When a wheel of a tracked robot hangs free, its spring pulls the wheel's arm down until the arm rests on this part. It stands on a 5 mm steel side plate with a 10.2 mm hole; the arm is 6 mm thick and swings 2 mm away from the plate's face, and a turning wheel disc passes 10 mm from that face. The arm leans on it with up to 270 N, and with several times that when a wheel drops off a stone. It lives in mud, and 720 are needed a year.

The arm occupies the space from 2 to 8 mm off the plate. A pin 7 mm long, with a 0.5 mm chamfer round its end, therefore meets 4.5 mm of its thickness and still clears the wheel disc by 3 mm.

The load acts about 4.3 mm from the plate. At 270 N that bends the 10 mm spigot with 1.2 N m, or 12 MPa, so even blows of several times the load leave mild steel with a wide margin. S235 also welds easily, and the part is a short turning job from bar.

The head is 12 mm across. Its shoulder lies on the plate and fixes how far the pin stands out, without a jig. The spigot is as long as the plate is thick, so the weld in the hole's far end can be ground flush. A 0.5 mm chamfer there makes room for the weld.

The part in FreeCAD (millimetres):

```python
"""Stop pin. Its shoulder lies on z = 0, against the side plate."""

import FreeCAD as App
import Part
from FreeCAD import Vector

EDGE = 0.5
PLATE_T = 5
STOP_PIN_D = 12
STOP_PIN_L = 7
PIN_SPIGOT = 10


def rims(part, *where):
    """The circular edges about Z with these (diameter, z)."""
    return [
        e
        for e in part.Edges
        if isinstance(e.Curve, Part.Circle)
        and any(
            abs(e.Curve.Radius - d / 2) < 1e-3
            and (e.Curve.Center - Vector(0, 0, z)).Length < 1e-3
            for d, z in where
        )
    ]


pin = Part.makeCylinder(STOP_PIN_D / 2, STOP_PIN_L, Vector(0, 0, -STOP_PIN_L))
pin = pin.fuse(Part.makeCylinder(PIN_SPIGOT / 2, PLATE_T)).removeSplitter()
pin = pin.makeChamfer(EDGE, rims(pin, (STOP_PIN_D, -STOP_PIN_L), (PIN_SPIGOT, PLATE_T)))

result = pin
Part.show(result)
```
